The tilting body of a small rotary table lands on this pin when it is level. The pin's height is set once, with a level, and then clamped.

Heights are from the mounting face of the base:
- The base is 10 mm thick here, with a 7 mm hole right through it.
- An M5 set screw presses on the pin from the side, at 5 mm height.
- The body's flat underside is at 13 mm when level.
- The mill's table closes the hole at 0. The pin must not stand on it, and needs room to be set lower as well as higher.
- Load: up to 500 N straight down, from cutting and weight.
- Swarf and cutting oil.
- 1,500 a year.

The pin only has to stand still under 500 N and slide when its screw is eased. I turn it from C45 bar, 6.9 mm in diameter, which leaves 0.1 mm in the 7 mm hole for setting.

At 12 mm long its top meets the body at 13 mm and its foot hangs 1 mm above the mill's table. That millimetre is the room to set it lower. With 9 mm in the base, the set screw at half height still bears on plain cylinder with the pin set 1 mm higher or lower.

Both ends have a 0.5 mm chamfer, so either end may go up. The landing face is then 5.9 mm across, and 500 N on 27 mm² is 18 MPa, far below what C45 bears. It is blackened against rust.

CAD program (FreeCAD, mm):

```python
"""Rest pin. Z = 0 is its foot, 1 mm above the base's mounting face."""

import FreeCAD as App
import Part
from FreeCAD import Vector

EDGE = 0.5
REST_D = 7
REST_L = 12

pin = Part.makeCylinder((REST_D - 0.1) / 2, REST_L)
rims = [e for e in pin.Edges if isinstance(e.Curve, Part.Circle)]

result = pin.makeChamfer(EDGE, rims)
Part.show(result)
```
